Two struts, one on each side, steady the tail boom of a toy helicopter against the frame; at 400,000 a year, one design should serve both sides. Take the origin on the axis of a 2.7 mm frame peg, at the shoulder where the strut seats, with z pointing outboard along the peg and x toward the boom: a retaining ring 2.9 mm across starts at z 1.6, and the boom's seat is a face at x 64.6, z -7.9, with a 4 mm long, 1.2 mm tapping screw parallel to the peg. When a child holds the 23 g toy by its tail, each strut takes about 0.25 N, pulling or pushing.

With so little force, buckling sets the rod's size. At 1.5 mm diameter in polypropylene (about 1,300 MPa) and 62 mm free length, it buckles at π² × 1300 × 0.249 / 62² = 0.83 N, over three times the load.

The eye is 1.6 mm thick and fits between shoulder and ring. Its hole is a hexagon, 2.5 mm across the flats, so six flats crush on the 2.7 mm peg. They take up moulding tolerance without the hoop stress of a full round press, and they spring over the 2.9 mm ring, which then keeps the eye on. No screw is needed at that end. The other end is a 3.1 mm disc with a 1.4 mm clearance hole.

The rod slants from the eye down to the boom's seat, and the mould's parting slants with it. The piece is symmetrical about its own length, so the same moulding turned over fits the other side.

The part in FreeCAD (millimetres):

```python
"""Brace. From the eye at the origin along x; z points outboard."""

import FreeCAD as App
import Part
from FreeCAD import Vector
import math

crush = 0.1
frame_screws = [(27.3, 41.2), (17.7, 20.7), (-5.5, 44.6), (-17.2, 21.2)]  # x and z on the toy; the boom is placed from the first
screw_clear = 1.4
boom_rise = 1
brace_d, brace_eye_at, brace_eye_d, brace_peg_d, brace_y, brace_t = 1.6, (21.3, 20.9), 4.3, 2.7, 10.6, 1.6
brace_lug, lug_w, lug_r = (55.4, -1.3), 5.4, 1.55


def boom_place():
    x, z = frame_screws[0]
    return App.Placement(Vector(x, 0, z), App.Rotation(Vector(0, 1, 0), -boom_rise))


lug_at = boom_place().multVec(Vector(brace_lug[0], 0, brace_lug[1]))
brace_l = math.hypot(lug_at.x - brace_eye_at[0], lug_at.z - brace_eye_at[1])
brace_line = [(1.6, brace_t / 2), (brace_l - 0.9, lug_w / 2 - brace_y + brace_t / 2)]

(x0, z0), (x1, z1) = brace_line
rod = Part.makeCylinder(brace_d / 2 - 0.05, math.hypot(x1 - x0, z1 - z0), Vector(x0, 0, z0), Vector(x1 - x0, 0, z1 - z0))
eye = Part.makeCylinder(brace_eye_d / 2, brace_t)

# six flats that crush on the frame's peg
corner_r = (brace_peg_d / 2 - crush) / math.cos(math.pi / 6)
corners = [
    Vector(corner_r * math.cos(i * math.pi / 3), corner_r * math.sin(i * math.pi / 3), -2 * brace_t)
    for i in range(6)
]
peg_hole = Part.Face(Part.makePolygon(corners + corners[:1])).extrude(Vector(0, 0, 4 * brace_t))

lug_base = Vector(brace_l, 0, z1 - brace_t / 2)
lug = Part.makeCylinder(lug_r, brace_t, lug_base)
screw_hole = Part.makeCylinder(screw_clear / 2, brace_t, lug_base)

brace = rod.multiFuse([eye, lug]).cut(peg_hole).cut(screw_hole).removeSplitter()

result = brace
Part.show(result)
```
